This arm holds up one end of a pine shelf board indoors, standing out level from the 30 mm wide front face of a post in 30 x 20 x 1.5 mm mild steel tube, and the board lies on top with its front edge 234 mm from that face. Two M6 x 35 bolts with 15 mm heads come up through the arm 27.5 and 187.5 mm from the face, into threads that start 3.5 mm above the board's underside and need 8 mm of engagement, in bores 17 mm deep; the wood between them moves up to 1.8 mm over the year. The worst load is 88 N at 107 mm from the face plus 321 N at 229 mm, a stock plug with a 2.5 mm flange can close an open tip, and 20,000 are needed a year.

The bolts set the height. Above 23.5 mm they engage too little thread, and below 18 mm they hit the bottom of the bore. The post's own tube, laid flat, is 20 mm high and 30 mm wide, so it fits both the bolts and the post's face, and mild steel welds to mild steel.

The root carries 83 N m on about 850 mm³, or 97 MPa. The rear bolt hole is the weakest section, with 72 N m on 673 mm³, or 107 MPa against a yield of 235.

That rear hole is 7 mm and locates the board. The front one is 9 mm, so after coating its bolt can shift 1.4 mm each way, still covered by the 15 mm head. With the rear bolt's 0.4 mm, that takes up the wood's 1.8 mm.

At 215 mm long, the plugged tip stops 16.5 mm behind the board's edge. The tube is sawn square and drilled from the top, so no burr lifts the board. Its open tip vents it during welding and powder coating.

CAD program (CadQuery, mm):

```python
"""Arm. Tube along x, lying flat. Its open tip vents it in welding and coating."""

import cadquery as cq

TUBE_W, TUBE_H, TUBE_R = 30, 20, 2.5
TUBE_WALL = 1.5
ARM_LENGTH = 215
BOLT_PITCH = 160
REAR_HOLE = 7  # its bolt locates the board
FRONT_HOLE = 9  # lets the board swell and shrink across its grain
BORE_W, BORE_H, BORE_R = TUBE_W - 2 * TUBE_WALL, TUBE_H - 2 * TUBE_WALL, TUBE_R - TUBE_WALL
ARM_HOLES = ((BOLT_PITCH / 2, REAR_HOLE), (-BOLT_PITCH / 2, FRONT_HOLE))  # from the arm's middle

bore = cq.Workplane("XY").box(ARM_LENGTH, BORE_W, BORE_H).edges("|X").fillet(BORE_R)
arm = cq.Workplane("XY").box(ARM_LENGTH, TUBE_W, TUBE_H).edges("|X").fillet(TUBE_R).cut(bore)

for x, diameter in ARM_HOLES:
    arm = arm.faces(">Z").workplane(origin=(x, 0, 0)).hole(diameter)

result = arm
```
